- Shows a light barrier the zero position of a slowly turning shaft.
- Shaft: 8 mm, with a 2.5 mm cross hole for a spring pin 16 mm long. At zero the pin stands square to the line from shaft to sensor.
- Sensor: looks along the shaft, at 18 mm from the axis. Its two lenses need a patch 5 mm wide. Its housing begins 14 mm from the axis, and its front is 1 mm from the flag's face.
- Along the shaft there is room for 25 mm.
- On the sensor's side a spacer sleeve, 10 mm across and 6 mm long, stands between the flag and the shaft's bearing. Through it the flag keeps the shaft from shifting that way.
- No other load beyond its own inertia; up to 360° a second.
- Dry and enclosed; 400 a year.

The sensor must see one short stretch of each turn, and the zero must not creep. A set screw could slip; the cross pin can't. But the flag also fits on the pin half a turn round, and the zero is then 180° out. The flag alone can't prevent this, for the shaft's cross hole is the same from both ends. The shaft's designer is therefore asked for a mark on the side that faces the sensor at zero: a drilled dimple 1 mm across and 0.5 mm deep, without a burr, 5 mm along the shaft from the middle of the cross hole, away from the spacer. There it lies 1.5 mm clear of the flag and stays in sight. The arm is turned to the dimple before the pin is driven in, and the flag needs no mark of its own.

The flag is a 20 mm disc with a single arm, laser-cut from 6 mm strip of steel DC01, then bored 8 mm and cross-drilled 2.5 mm. The thickness leaves 1.75 mm of metal on each side of the pin. The 16 mm pin ends 2 mm below the rim at both ends, so nothing stands out.

The arm is 6 mm wide and reaches 21 mm from the axis, so it covers both lenses at 18 mm. The disc's 10 mm radius ends 4 mm short of the sensor's housing, and only the arm gives a signal.

CAD program (FreeCAD, mm):

```python
"""Flag."""

import FreeCAD as App
import Part
from FreeCAD import Vector

SPRING_PIN = (2.5, 16)  # ISO 8752
DISC_D = 20
DISC_T = 6

Y = Vector(0, 1, 0)
Z = Vector(0, 0, 1)


def rod(at, way, d, length):
    return Part.makeCylinder(d / 2, length, at, way)


bar = Part.makeBox(21, 6, DISC_T, Vector(0, -3, 0))
uprights = [e for e in bar.Edges if abs(e.CenterOfMass.z - DISC_T / 2) < 1e-6]
bar = bar.makeFillet(1, uprights)

flag = rod(Vector(0, 0, 0), Z, DISC_D, DISC_T).fuse(bar).removeSplitter()
flag = flag.cut(rod(Vector(0, 0, 0), Z, 8, DISC_T))
flag = flag.cut(rod(Vector(0, -DISC_D / 2, DISC_T / 2), Y, SPRING_PIN[0], DISC_D))

result = flag.removeSplitter()
Part.show(result)
```
